Each goods bay of a delivery robot is a plastic liner that needs a shelf under it. The datum is the middle of the tower at the liner's underside, y toward the doors. The shelf hangs between four 20 mm posts with inner faces at x ±167, centred at y −208 and −10, by an M5 bolt through each at z −13. The liner's back wall is at y −185 and takes M4 screws at x ±110, z 22; its front flange is at y 204, with M4 screws at x ±110, z −13. Beyond y 158 only x ±160 is free. A screwdriver must pass down at x ±110, y ±165. Goods weigh 10 kg, and a guest may set them down at the very edge, at y 200. The shelf sits high in the robot, so it should be light. Yearly need: 6,000.

The load can stand 210 mm beyond the last pair of posts, so the shelf is a cantilever: 100 N × 0.21 m = 21 N m. A flat sheet would droop. Two side walls, bent down to 23 mm, take the moment. Counted alone they have 2 × 167 mm³, which gives 63 MPa in 1.9 mm 5052-H32, about a third of its yield. Steel of that thickness would weigh nearly three times as much.

The walls run back as ears to the posts at y −208 and end at y 155, short of the narrower space by the doors. From there a tongue 300 mm wide carries on to the liner's flange.

A lip turned up at the back and one turned down at the front hold the liner's screws and stiffen both free edges. All threads are clinch nuts, since the sheet is too thin to tap. An M5 clinch nut needs 7.1 mm from its centre to the sheet's edge, so the ears' upper edge lies only 2 mm below the bend, at z −5.8 and 7.2 mm from the nuts. At 3 mm below the bend it would be 6.2 mm from them, 0.9 mm too near. Four 12 mm holes let the screwdriver through. One laser-cut blank with bends needs no die.

The model, in CadQuery:

```python
"""Bay shelf. A bay's liner lies on its face at z = 0 and is screwed to its two lips.
In the names below, front is toward -y, away from the doors, and rear is toward them."""

import math
import cadquery as cq

SIDES = (1, -1)
CLINCH_HOLE = {3: 4.2, 4: 5.4, 5: 6.4, 6: 8.7}
SHEET = 1.9
POST_W, POST_X, POST_Y = 20, 177, (-208, -10)
FRAME_HALF, FRAME_FRONT = POST_X - POST_W / 2, -220
RIM_SCREWS = (220, 330)
SHELF_DROP = 23
SHELF_BOLT = 13
SHELF_WALL_END = 155
KEY_PORT = 12
LINER_BACK = -185
LINER_MOUTH = 204
LINER_SCREW_X = 110
LINER_SCREW_Z = 22
SPILL_W = 300


def box(x, y, z):
    """A block between the limits x, y and z."""
    size = [abs(b - a) for a, b in (x, y, z)]
    return cq.Workplane("XY").box(*size, centered=False).translate((min(x), min(y), min(z)))


def flange(edge, out, fold, width, leg, t):
    """A bend and its leg on a sheet's edge. edge: the edge's middle, on the face that lies inside the bend."""
    c = math.sqrt(0.5)
    across_bend = cq.Plane(edge, xDir=out, normal=cq.Vector(*out).cross(cq.Vector(*fold)))
    return (
        cq.Workplane(across_bend)
        .moveTo(0, -t)
        .threePointArc((2 * t * c, t - 2 * t * c), (2 * t, t))
        .lineTo(2 * t, t + leg)
        .lineTo(t, t + leg)
        .lineTo(t, t)
        .threePointArc((t * c, t - t * c), (0, 0))
        .close()
        .extrude(width / 2, both=True)
    )


def side_wall(s, z, y0, y1, height):
    """A wall by which the shelf is bolted between the posts; it runs on toward -y as an ear to the post at y -208."""
    bend = flange((s * (FRAME_HALF - 2 * SHEET), (y0 + y1) / 2, z), (s, 0, 0), (0, 0, -1), y1 - y0, 2, SHEET)
    # the ear's edge beside the bend is 7.2 from the centres of the M5 clinch nuts, which need 7.1
    ear = box(
        (s * (FRAME_HALF - SHEET), s * FRAME_HALF),
        (FRAME_FRONT, y1),
        (z - (height - SHEET), z - (SHEET + 2)),
    )
    return bend.union(ear)


half, front, rear = FRAME_HALF - 2 * SHEET, LINER_BACK + SHEET, LINER_MOUTH - 2 * SHEET

part = box((-half, half), (front, SHELF_WALL_END), (-SHEET, 0))
part = part.union(box((-SPILL_W / 2, SPILL_W / 2), (front, rear), (-SHEET, 0)))
for s in SIDES:
    part = part.union(side_wall(s, -SHEET, front + 6, SHELF_WALL_END, SHELF_DROP))

front_lip = flange((0, front, 0), (0, -1, 0), (0, 0, 1), 270, LINER_SCREW_Z + 8, SHEET)
rear_lip = flange((0, rear, -SHEET), (0, 1, 0), (0, 0, -1), SPILL_W, SHELF_DROP - 2 * SHEET, SHEET)
part = part.union(front_lip.edges("|Y").fillet(3)).union(rear_lip.edges("|Y").fillet(3))

wall_holes = (
    cq.Workplane("YZ")
    .pushPoints([(y, -SHELF_BOLT) for y in POST_Y])
    .circle(CLINCH_HOLE[5] / 2)
    .extrude(FRAME_HALF + 1, both=True)
)
# a screwdriver passes down through these
key_ports = (
    cq.Workplane("XY")
    .rarray(*RIM_SCREWS, 2, 2)
    .circle(KEY_PORT / 2)
    .extrude(2 * SHEET, both=True)
)
shelf_nuts = (
    cq.Workplane("XZ")
    .pushPoints([(s * LINER_SCREW_X, z) for z in (LINER_SCREW_Z, -SHELF_BOLT) for s in SIDES])
    .circle(CLINCH_HOLE[4] / 2)
    .extrude(LINER_MOUTH + 1, both=True)
)

result = part.cut(wall_holes).cut(key_ports).cut(shelf_nuts)
```
